Job: close the top of a welded stainless water tank and give access to its inlet valve.

The tank is 1,000 mm wide and 1,410 mm long outside, with 5 mm walls. Dimensions run from its middle, in mm, to the right and to the rear, as seen from its front.

- The inlet valve sits on the inner face of the rear wall, at 220 right. A hand must reach through a hatch to hold it.
- The bought hatch has a 400 mm opening, a 460 mm flange and six M6 screws on a 436 mm circle. It has to come off without access from below.
- Two return hoses end in welded sockets of 45 mm diameter, at 150 and 320 left, both 300 to the rear.
- Nobody stands on the lid. The seam must be watertight and weldable from outside.
- Five a year.

The lid is a flat 304 plate, the same metal as the tank it is welded to, laser-cut from 5 mm. At 1,020 x 1,426 mm it overhangs the tank by 10 mm at the sides and 8 mm at the ends, so a fillet weld can run all round under its edge from outside.

The hatch's middle is at 220 right and 430 to the rear. That puts the opening straight in front of the inlet valve, its rim 70 mm from the rear wall, and still leaves the flange inside the walls.

Nuts would need a hand below, so the six M6 holes are tapped in the plate, which gives five turns of thread. The sockets get holes of 45.4 mm, 0.4 mm of play for welding.

CAD program (FreeCAD, mm):

```python
"""Tank lid."""

import math
import FreeCAD as App
import Part
from FreeCAD import Vector

WELD_PLAY = 0.4  # of a boss or tube in the cut hole that it is welded into; a plasma-cut hole is dressed to it
TANK = (1000, 1400, 950)
TANK_T = 5
TANK_INLET = (220, 890)
TANK_RETURNS, HATCH_Y, HATCH, HATCH_CIRCLE = [(-150, 300), (-320, 300)], 430, (400, 460, 6), 436  # from the dump valve and the safety valve; hatch: opening, flange, its thickness
SOCKET_D = 45


def polar(r, degrees):
    return r * math.cos(math.radians(degrees)), r * math.sin(math.radians(degrees))


def circle_of(d, count, start=0):
    return [polar(d / 2, start + 360 * k / count) for k in range(count)]


def hole(x, y, r):
    return Part.makeCylinder(r, TANK_T + 2, Vector(x, y, -1))


width, depth = TANK[0] + 20, TANK[1] + 26
lid = Part.makeBox(width, depth, TANK_T, Vector(-width / 2, -depth / 2, 0))
lid = lid.makeFillet(10, [e for e in lid.Edges if e.BoundBox.ZLength > TANK_T / 2])

holes = [hole(x, y, (SOCKET_D + WELD_PLAY) / 2) for x, y in TANK_RETURNS]
holes.append(hole(TANK_INLET[0], HATCH_Y, HATCH[0] / 2))
holes += [hole(TANK_INLET[0] + x, HATCH_Y + y, 6 / 2) for x, y in circle_of(HATCH_CIRCLE, 6)]
lid = lid.cut(holes)

result = lid
Part.show(result)
```
